A tube of 2.6 mm diameter slides 13 mm to and fro through an O-ring, and something has to keep that O-ring in its housing. That is your part.

Measure from the housing's front face. The housing is a boss of 5.5 mm outside diameter with a bore of 4.3 mm, 2.2 mm deep. The O-ring, 2.5 x 1 mm, needs 1.3 mm of that depth at the bottom. Liquid at 50 kPa pushes it forward, toward your part, with 0.46 N.

A collar on the tube, 3.9 mm across, comes back at the end of each stroke and must be stopped with its rear face 0.6 mm in front of the housing. The tube must never rub hard or jam.

Lines pass close around the boss, so stay within its diameter. Sixty a year, in a warm and damp place.

Two faces do the work: the rear one holds the O-ring, and the front one stops the collar.

A spigot 0.9 mm long goes into the housing and leaves the ring its 1.3 mm. It is 4.2 mm across, so there is a 0.1 mm gap on the diameter for glue. Over π x 4.2 x 0.9 = 12 mm² the seal's 0.46 N is only 0.04 MPa.

The flange is 0.6 mm thick, which puts the stop face where it is wanted. At 5.5 mm it covers the boss exactly. The collar presses it onto the housing, so the glue isn't loaded by the stop.

The bore is 2.9 mm. With 0.3 mm of play the tube runs free, and the front edge opens to 3.2 mm so that nothing catches as the tube enters. The spigot's wall is then 0.65 mm.

It is printed in biocompatible resin, standing on its flange.

The model, in build123d:

```python
"""Gland ring. It shuts the seal in, and its face is the stop collar's rest.
That face is at x = 0, and x runs backward: the housing's front face is at x = 0.6."""

from build123d import *

GLUE_GAP = 0.2
WIDE_GAP = 0.3
LEAD_IN, LEAST_WALL = 0.3, 0.6
CHANNEL_D = 2.6
SEAL_CORD = 1
SEAL_SQUEEZE = 0.15
GLAND_D = CHANNEL_D + 2 * (SEAL_CORD - SEAL_SQUEEZE)
GLAND_BOSS_D = GLAND_D + 2 * LEAST_WALL
GLAND_FLANGE = 0.6
GLAND_SPIGOT = 0.9
TETHER_CHANNEL_BORE = CHANNEL_D + WIDE_GAP


def outline(*points):
    """Half of a round piece's section, as (x, diameter)."""
    with BuildSketch() as section:
        with BuildLine():
            Polyline([(x, d / 2) for x, d in points], close=True)
        make_face()
    return section.sketch


spigot, length = GLAND_D - GLUE_GAP / 2, GLAND_FLANGE + GLAND_SPIGOT
with BuildPart() as ring:
    revolve(outline((0, TETHER_CHANNEL_BORE + LEAD_IN), (0, GLAND_BOSS_D), (GLAND_FLANGE, GLAND_BOSS_D), (GLAND_FLANGE, spigot), (length, spigot),
                    (length, TETHER_CHANNEL_BORE), (LEAD_IN, TETHER_CHANNEL_BORE)), Axis.X)

result = ring.part
```
